Cooling air comes down over a motor's windings into a fan. A part between them must lead it to the fan's middle and keep loose leads out of the fan.

Datum: the rotor's axis and the top of the gearbox's rim, a ring of 89.6 to 94.5 mm diameter.

- Fan: 60 mm across, its open blades ending 1 mm below the datum.
- Cover: 93.7 mm inside; its ribs end 2 mm above the datum.
- The 38 mm rotor is pushed through after this part is in place.
- Two earthed M4 screws pass at 39 mm radius, opposite each other. Leads must not touch them below the stator, which starts at 31.5 mm and reaches 35 mm radius.
- A gearbox post, 9 mm wide, rises from 39 to 45.7 mm radius, 16° from one screw. A cover key, 1.4 mm wide, reaches in to 44.8 mm radius, 90° from the screws on the post's side. Cover and gearbox must line up by them.
- Warm air, near mains leads; 4,000 a year.

I close the space with a 2 mm disc, 93.2 mm across, trapped between the gearbox's rim and the cover's ribs. It needs no screws. A cone rises to an eye of 44 mm, 7 mm above the datum. That lets the 38 mm rotor through and brings the air in near the middle of the fan.

Two tubes stand on the disc round the cover screws, with walls of about 1.5 mm. They end at 30 mm, just below the stator, as the screws need no cover beyond that. Their bores taper from 5.6 to about 4.8 mm, which still passes an M4 screw.

One notch, 9.4 mm wide, fits the post, and another, 2 mm wide, fits the cover's key. Together they set the cover's angle on the gearbox.

The part is injection-moulded in flame-retardant glass-filled nylon, as leads lie against it. Cone, tubes and notches all draw along the axis, so the mould needs no slides.

The model, in CadQuery:

```python
"""Air guide."""

import cadquery as cq

TIE_R = 39
TIES = [(0, -TIE_R), (0, TIE_R)]
POST = 16
POST_W = 9
POST_IN = 39
GUIDE_D, GUIDE_T, FUNNEL_R, EYE_R, FUNNEL_H, TUBE_H, GUIDE_KEY_R = 93.2, 2, 31, 22, 7, 30, 44

guide = (
    cq.Workplane("XZ")
    .polyline([
        (GUIDE_D / 2, 0),
        (GUIDE_D / 2, GUIDE_T),
        (FUNNEL_R, GUIDE_T),
        (EYE_R + 2, FUNNEL_H),
        (EYE_R, FUNNEL_H),
        (EYE_R, FUNNEL_H - 1),
        (FUNNEL_R - 0.6, 0),
    ])
    .close()
    .revolve(360, (0, 0, 0), (0, 1, 0))
)
guide = (
    guide.edges(cq.selectors.BoxSelector((-1, -1, GUIDE_T - 0.1), (1, 1, GUIDE_T + 0.1)))
    .edges(cq.selectors.RadiusNthSelector(0))
    .fillet(2)
)
guide = guide.faces("<Z").edges(cq.selectors.RadiusNthSelector(0)).fillet(4)

tubes = (
    cq.Workplane("XY", origin=(0, 0, GUIDE_T))
    .pushPoints(TIES)
    .circle(8.6 / 2)
    .extrude(TUBE_H - GUIDE_T, taper=0.8)
)
bores = cq.Workplane("XY").pushPoints(TIES).circle(5.6 / 2).extrude(TUBE_H, taper=0.8)

# these two notches line the cover up with the gearbox
post_notch = (
    cq.Workplane("XY")
    .center(0, (POST_IN - 0.5 + 50) / 2)
    .rect(POST_W + 2 * 0.2, 50 - (POST_IN - 0.5))
    .extrude(GUIDE_T)
    .edges("|Z")
    .fillet(0.5)
    .rotate((0, 0, 0), (0, 0, 1), POST)
)
key_notch = (
    cq.Workplane("XY")
    .center(-(50 + GUIDE_KEY_R) / 2, 0)
    .rect(50 - GUIDE_KEY_R, 2)
    .extrude(GUIDE_T)
)

result = guide.union(tubes).cut(bores).cut(post_notch).cut(key_notch)
```
